We need a ring that closes the running gap at the mouth of a robot arm's joint, so that massage oil, gel and wiping alcohol stay out.

Datum is the housing's mouth face, with depth counted inward. The housing has a 107 mm H7 bore with a 0.5 mm lead-in; its face is flat out to 111 mm. Inside it turns the next link's steel shoulder, 101 mm across, from 1 mm outside the face to 3 mm inside, where its edge has a 0.5 mm chamfer. The next link's own face stands 1 mm outside the datum. The bore is free to a depth of 15 mm.

The shoulder turns at up to 30 rpm, back and forth, and may touch the ring now and then. The ring stays with the housing, goes in from the mouth before the next link, and must not wander over years of use. It carries no load. We build 900 a year.

The ring has to run beside steel without grease, and oil and alcohol must not harm it. PTFE does both, and a ring of this size is turned from tube. I take the grade with 25% carbon, since the wiping lip always rubs, and plain PTFE would soon wear away there.

The outside is 107.1 mm, a press of 0.1 mm in the housing's bore. That press closes the ring's own bore by about as much, so I turn it to 101.3 mm. Fitted, it leaves about 0.1 mm a side round the 101 mm shoulder.

PTFE creeps, so the press can't be trusted for years. A lip 109.5 mm across and 0.6 mm thick therefore lies on the housing's face, inside the 1 mm gap. It can't go inward past the face, and the next link stands 0.4 mm away on the other side, so the ring stays even when it has gone loose. The body reaches 3 mm in, as deep as the shoulder, and the outside edge at that end has a 0.3 mm chamfer to start the press.

A plain bore would hold back splashes and gel, but not thin liquids: oil and alcohol would creep through the 0.1 mm left round the shoulder. The bore therefore runs into a thin lip that wipes the shoulder, 0.3 mm thick, 2 mm long and narrowing to 100.3 mm at its inner end. The 101 mm shoulder bends that end out by at least 0.35 mm a side, so it touches all round; creep makes the touch lighter, but opens no gap. The end lies 2.3 mm in, short of the shoulder's chamfer, which opens the lip as the next link goes in. Behind the lip the bore is cut back to 104 mm, so that the lip can bend and a 1 mm grooving tool gets in. I ask the next link's designer to polish the shoulder to Ra 0.4 µm, since a rougher one would wear the lip.

Liquids would creep round the outside too once the press has gone. The ring's outside and the underside of its outer lip are therefore etched for bonding and set in epoxy, which fills the housing's lead-in and still seals there when the press has gone. An O-ring would squeeze so soft a ring onto the shoulder. Whoever has to get past the ring later cuts it out and fits a new one.

CAD program (CadQuery, mm):

```python
"""Large gap ring."""

import cadquery as cq

shoulder = 101
gear_d = 107  # size 25 gear
MOUTH_DEPTH = 3
PLASTIC_PRESS, GAP_LIP = 0.1, 0.6
WIPER_T, WIPER_ROOT, WIPER_END = 0.3, 0.3, 2.3  # the wiping lip's thickness, and the depths between which it reaches

bore, seat, lip = shoulder + 0.2 + PLASTIC_PRESS, gear_d + PLASTIC_PRESS, gear_d + 2.5
# the wiping lip is drawn as turned, before the shoulder bends it out; seat and outer lip's underside are etched, and set in epoxy
wiper, relief = shoulder - 0.7, shoulder + 3

result = (
    cq.Workplane("XZ")
    .polyline([
        (bore / 2, -GAP_LIP),
        (lip / 2, -GAP_LIP),
        (lip / 2, 0),
        (seat / 2, 0),
        (seat / 2, MOUTH_DEPTH - 0.3),
        (seat / 2 - 0.3, MOUTH_DEPTH),
        (relief / 2, MOUTH_DEPTH),
        (relief / 2, WIPER_ROOT),
        (bore / 2 + WIPER_T, WIPER_ROOT),
        (wiper / 2 + WIPER_T, WIPER_END),
        (wiper / 2, WIPER_END),
        (bore / 2, WIPER_ROOT),
    ])
    .close()
    .revolve(360, (0, 0, 0), (0, 1, 0))
)
```
